A cross slide has a slot 21 mm wide along its top, and we want it closed against oil and scrap while the slider moves through it at 0.25 m/s. The seal is fixed to the slide and the slider travels along it.

The slide's body is 250 mm long. M3 threads for the ends lie 5 mm beyond each end of it, two at each place, 14 mm apart across the slot. The lips beside the slot are flat and level with those end seats.

The slider is 110 mm long and travels 114 mm. In its middle, a bridge 60 mm long lifts the seal to 5.25 mm above the lips, through a channel 27 mm wide. Guides at both slider ends press it back down. Everything must slide freely; 20 machines a year.

The seal must bend into a wave that moves with the slider and spring flat behind it. Thin, hard 301 spring steel does that. I cut it flat by laser, brush it, and let the slider form the wave.

It is 0.15 mm thick. At the 30 mm bend radius the stress is 190,000 x 0.15 / (2 x 30) = 475 MPa, about half of what hard 301 yields at. Life over many strokes still needs a test.

A width of 25 mm covers the slot with 2 mm on each lip and leaves 1 mm each side in the slider's channel. The screws are 260 mm apart, and the strip runs 5 mm past them at both ends. The two ramps use up about 1.5 mm more than the straight distance, so the flat length is about 271.5 mm. Two 3.4 mm holes at each end take the screws.

CAD program (FreeCAD, mm):

```python
"""Tool slide strip."""

import FreeCAD as App
import Part
from FreeCAD import Vector
import math

UP = Vector(0, 0, 1)
CLEARANCE = {3: 3.4, 4: 4.5, 5: 5.5, 6: 6.6, 8: 9}
length = 250
slider_l = 110
slider_x = -129
strip = 25
end_t = 10
STRIP_T = 0.15
STRIP_R = 30
STRIP_RUN_OUT = 6
SLIDER_PLAY = 1
BRIDGE_L = 60
BRIDGE_T = 4
TAPE_T = 0.25
STRIP_SCREWS = (-7, 7)


def at_z(z, points):
    return [Vector(x, y, z) for x, y in points]


def drill(shape, points, way, d, depth):
    """Holes into the face that looks toward way."""
    return shape.cut([Part.makeCylinder(d / 2, depth, p, -way) for p in points])


STRIP_LAP = 5  # from the end of the slide's body, at x = 0, to the strip's screws


def strip_screws():
    return [(x, y) for x in (-length - end_t / 2, STRIP_LAP) for y in STRIP_SCREWS]


def strip_path():
    """The corners of the strip's middle line, from the far end."""
    low = STRIP_T / 2
    high = SLIDER_PLAY + BRIDGE_T + TAPE_T + STRIP_T / 2
    foot = slider_l / 2 - STRIP_RUN_OUT
    crest = BRIDGE_L / 2 + STRIP_RUN_OUT
    bridge = [(slider_x + x, z) for x, z in ((-foot, low), (-crest, high), (crest, high), (foot, low))]
    return [(-length - end_t, low), *bridge, (2 * STRIP_LAP, low)]


def strip_side(path, offset):
    """Edges of the path with rounded corners, shifted upward by offset."""
    points = [Vector(x, -strip / 2, z) for x, z in path]
    edges = []
    start = points[0] + UP * offset
    for before, corner, after in zip(points, points[1:], points[2:]):
        u = (corner - before).normalize()
        v = (after - corner).normalize()
        normal_u = Vector(-u.z, 0, u.x)
        normal_v = Vector(-v.z, 0, v.x)
        turn = 1 if u.x * v.z - u.z * v.x > 0 else -1  # 1 bends up, -1 bends down
        tangent = STRIP_R * math.tan(u.getAngle(v) / 2)
        center = corner - u * tangent + normal_u * (turn * STRIP_R)
        reach = offset - turn * STRIP_R
        a = center + normal_u * reach
        m = center + (normal_u + normal_v).normalize() * reach
        b = center + normal_v * reach
        edges.append(Part.LineSegment(start, a).toShape())
        edges.append(Part.Arc(a, m, b).toShape())
        start = b
    end = points[-1] + UP * offset
    edges.append(Part.LineSegment(start, end).toShape())
    return edges


def strip_end(x, z):
    """Edge across the strip's thickness at an end of the path."""
    middle = Vector(x, -strip / 2, z)
    return Part.LineSegment(middle - UP * (STRIP_T / 2), middle + UP * (STRIP_T / 2)).toShape()


path = strip_path()
bottom = strip_side(path, -STRIP_T / 2)
top = strip_side(path, STRIP_T / 2)
outline = [*bottom, strip_end(*path[-1]), *reversed(top), strip_end(*path[0])]

profile = Part.Face(Part.Wire(outline))
part = profile.extrude(Vector(0, strip, 0))
part = drill(part, at_z(STRIP_T, strip_screws()), UP, CLEARANCE[3], STRIP_T)

result = part
Part.show(result)
```
